Two inductive switches tell a robot's controller that its lift is fully down or fully up. They need a mount.

What they sense is a steel washer, 40 in diameter and 6 thick, on the lower end of a vertical rod. Measured from the base plate's top, on the rod's axis, the washer's middle is at 127 when the lift is down and at 187 when it is up. The switches are M12 × 1, 50 long, held by a nut on each side of the mount. They look at the washer's rim from 1.5 mm away, and their heights must be adjustable by 4 mm each way.

The base plate is steel, 6 thick, and can be tapped. There is free room to 140 on one side of the rod, and a deck at 230 above. Cables may tug with 5 N. We build 150 robots a year.

An angle on the base plate puts both switches on one upright, so a single part sets both ends of the stroke. It is laser-cut and bent from 4 mm S355, then zinc-plated.

The upright's face stands 45 mm from the rod's axis, 25 clear of the washer, and the foot points away from the rod, where a key can reach its two M5 screws. The height is 209, which leaves 21 under the deck.

Stiffness sets the thickness. A tug of 5 N at the upper switch moves a 44 × 4 mm upright by about 0.2 mm, small against the gap of 1.5. In 2 mm sheet it would be eight times as much, and the switch could touch the washer.

Each switch sits in an upright slot of 12.5 × 22, centred at 127 and 187. That gives more than 4 mm of adjustment each way. The nuts set the gap.

CAD program (FreeCAD, mm):

```python
"""Switch bracket.

The origin is on the base plate's top, in the upright's face toward the rod, whose axis stands at x = 45.
BASE_Z, FLOOR_Z, DECK_Z, DECK_TOP, ROD_Z and SWITCH_ZS are heights above the floor, which lies 26 below that origin.
"""

import math

import FreeCAD as App
import Part
from FreeCAD import Vector

PLATE = 6
BASE_Z = 20
FRAME_BEND_R = 8
FLOOR_Z = BASE_Z + PLATE
BRACKET_T = 4
END_WASHER_T = 6
STROKE, OVERTRAVEL = 60, 2
GUIDE_R = 180
DECK_Z = 256
DECK_T = 12
DECK_TOP = DECK_Z + DECK_T
GUIDE_BUSH_L = 50
ROD_Z = DECK_TOP - GUIDE_BUSH_L - STROKE - OVERTRAVEL
SWITCH_X = -45
SWITCH_ZS = (ROD_Z - END_WASHER_T / 2, ROD_Z - END_WASHER_T / 2 + STROKE)
CLEAR = {3: 3.4, 4: 4.5, 5: 5.5, 6: 6.6, 8: 9, 10: 11, 12: 12.5}
SIDES = (1, -1)  # right and left, or front and rear
SWITCH_FOOT_HOLES = [(SWITCH_X - 24, -GUIDE_R + way * 12) for way in SIDES]


def hole(d, depth, top):
    """A flat-bottomed hole down from top."""
    return Part.makeCylinder(d / 2, depth, top - Vector(0, 0, depth))


def folded(foot_x, top_z, thickness, radius, width):
    """Sheet of one width, bent from a foot on z = 0 to an upright behind x = 0."""
    t, outer = thickness, radius + thickness
    y = -width / 2
    k = math.sqrt(0.5)

    def bend(start, end, r):
        middle = Vector(-outer + r * k, y, outer - r * k)
        return Part.Arc(start, middle, end).toShape()

    p = [
        Vector(foot_x, y, 0),
        Vector(-outer, y, 0),
        Vector(0, y, outer),
        Vector(0, y, top_z),
        Vector(-t, y, top_z),
        Vector(-t, y, outer),
        Vector(-outer, y, t),
        Vector(foot_x, y, t),
    ]
    section = Part.Wire([
        Part.makeLine(p[0], p[1]),
        bend(p[1], p[2], outer),
        Part.makeLine(p[2], p[3]),
        Part.makeLine(p[3], p[4]),
        Part.makeLine(p[4], p[5]),
        bend(p[5], p[6], radius),
        Part.makeLine(p[6], p[7]),
        Part.makeLine(p[7], p[0]),
    ])
    return Part.Face(section).extrude(Vector(0, width, 0))


def slot(length, width, depth, z):
    """An upright slot through the sheet behind x = 0, centred at height z."""
    r = width / 2
    h = length / 2 - r
    a, b = Vector(0, r, z - h), Vector(0, r, z + h)
    c, d = Vector(0, -r, z + h), Vector(0, -r, z - h)
    outline = Part.Wire([
        Part.makeLine(a, b),
        Part.Arc(b, Vector(0, 0, z + length / 2), c).toShape(),
        Part.makeLine(c, d),
        Part.Arc(d, Vector(0, 0, z - length / 2), a).toShape(),
    ])
    return Part.Face(outline).extrude(Vector(-depth, 0, 0))


bracket = folded(-36, SWITCH_ZS[1] - FLOOR_Z + 22, BRACKET_T, FRAME_BEND_R, 44)
for x, y in SWITCH_FOOT_HOLES:
    bracket = bracket.cut(hole(CLEAR[5], BRACKET_T, Vector(x - SWITCH_X, y + GUIDE_R, BRACKET_T)))
for z in SWITCH_ZS:
    bracket = bracket.cut(slot(22, CLEAR[12], BRACKET_T, z - FLOOR_Z))

result = bracket
Part.show(result)
```
